A robot arm stands on a square steel stand with four legs. This part ties two neighbouring legs together under the top plate; each stand has four, so 600 are needed a year.

- The legs are 152.4 mm square tubes with 12.7 mm corner radii. Their facing sides are 475.2 mm apart.
- The top plate's underside lies 482 mm above the floor and rests on the part along its whole length.
- Floor anchors beside the legs need 200 mm of free height above the floor for a spanner.
- In a crash stop the robot twists the top by 13 kN·m about the vertical. The legs stand 444 mm from that axis, so each is pushed sideways by about 7.3 kN, or 5.2 kN along each side of the stand.
- The stand is painted and works indoors.

The part must keep the legs square to the top, so it needs depth and a long joint at each end. I use S235 hollow section, 203.2 × 101.6 × 6.35 mm, set on edge and sawn square to 475.2 mm. It fills the gap between the legs and is welded to them and to the top plate.

Taking the feet as hinged, 5.2 kN at 0.38 m from floor to beam axis gives 2.0 kN·m. The section modulus is about 185,000 mm³, so the stress is near 11 MPa. The depth serves stiffness and weld length. The underside stays 279 mm above the floor, clear of the anchor spanners.

At 101.6 mm the beam is narrower than the leg, so its ends can lie on the leg's flat face, inside the rounded corners. Welding closes the tube at both ends; an 8 mm hole in the middle of the underside lets hot air out.

CAD program (CadQuery, mm):

```python
"""Stand beam. Z runs along the tube's axis from one end; in the stand +X points up, so the vent's face at -X is the underside."""

import cadquery as cq

WALL = 6.35
STAND = 800
LEG = (152.4, 152.4, WALL, 2 * WALL)
BEAM = (203.2, 101.6, WALL, 2 * WALL)
BEAM_LENGTH = STAND - 2 * LEG[0] - 20
VENT = 8

w, h, wall, r = BEAM
bore = (
    cq.Workplane("XY")
    .rect(w - 2 * wall, h - 2 * wall)
    .extrude(BEAM_LENGTH)
    .edges("|Z")
    .fillet(r - wall)
)
vent = cq.Workplane("YZ", origin=(0, 0, BEAM_LENGTH / 2)).circle(VENT / 2).extrude(-w)

result = (
    cq.Workplane("XY")
    .rect(w, h)
    .extrude(BEAM_LENGTH)
    .edges("|Z")
    .fillet(r)
    .cut(bore)
    .cut(vent)
)
```
